Operators open a slurry drum's lid with bare or gloved hands, and this is what they turn. It screws onto a hanging rod and presses up against a slotted steel lug on the lid. Six a drum, 900 a year.

Datum is the lug's underside, on the rod's axis. The rod has a 1/2-13 thread that reaches 27 mm below the datum when the lid is shut, and runs as far above it. The lug's flat underside is 30 mm wide, between two wings that bend up at 50° and make the lug about 110 mm across; its slot, open to the outside, is 14.3 mm. The lid's wall is 83 mm from the axis at datum height and curves away below.

The pull is 17 kN at full slurry pressure. Fastening should take no more than 150 N per hand, with thread and seat greased. It lives outdoors in manure.

Two grips on opposite sides let the operator turn it with a balanced push. They reach 68 mm from the axis and stay more than 30 mm clear of the lid. They slope down by 28°, so that the knuckles are clear of the lug. They are 15 mm thick, with ball ends.

The hub is 30 mm across and 32 mm long, threaded right through, so it uses all 27 mm of rod. Over the open slot it keeps about 420 mm² of seat: 17,000 / 420 = 40 MPa.

Ductile iron, sand cast, makes hub and grips in one piece from one pattern. The mould parts along the middle of the grips. Round sections leave the sand freely, and the hub's lower end is coned by 1 mm for draft. The seat is fed from, then faced, drilled and tapped. Roots are filleted to 3 mm. The surface is zinc plated.

The 150 N is to be tested; I estimate about 165 N if the grease is gone.

The model, in CadQuery:

```python
"""Wing handle."""

import cadquery as cq

D12 = 12.7
HUB_D, HUB_H, GRIP_D, GRIP_L, GRIP_DROP, GRIP_ROOT = 30, 32, 15, 76, 28, 9


def half_section(*points):
    """A sketch of (radius, z) corners, to be revolved about z."""
    return cq.Workplane("XZ").polyline(points).close()


def handle_casting():
    """Hub and grips, hanging from the face that bears on the lug."""
    r = HUB_D / 2
    casting = (
        half_section((0, 0), (0, -HUB_H), (r, 1 - HUB_H), (r, 0))
        .revolve(360, (0, 0, 0), (0, 1, 0))
        .edges("%CIRCLE").edges("<Z").fillet(2)
    )
    for side in (-1, 1):
        root = cq.Workplane(
            cq.Plane(cq.Location((0, 0, -GRIP_ROOT), (0, side * (90 + GRIP_DROP), 0)))
        )
        grip = root.cylinder(GRIP_L - GRIP_D / 2, GRIP_D / 2, centered=(True, True, False))
        tip = root.workplane(offset=GRIP_L - GRIP_D / 2).sphere(GRIP_D / 2)
        casting = casting.union(grip).union(tip)
    return (
        casting.edges()
        .filter(lambda e: e.geomType() == "BSPLINE" and abs(e.Center().x) > r / 2)
        .fillet(3)
    )


handle = handle_casting().faces(">Z").workplane(origin=(0, 0, 0)).hole(D12)

result = handle
```
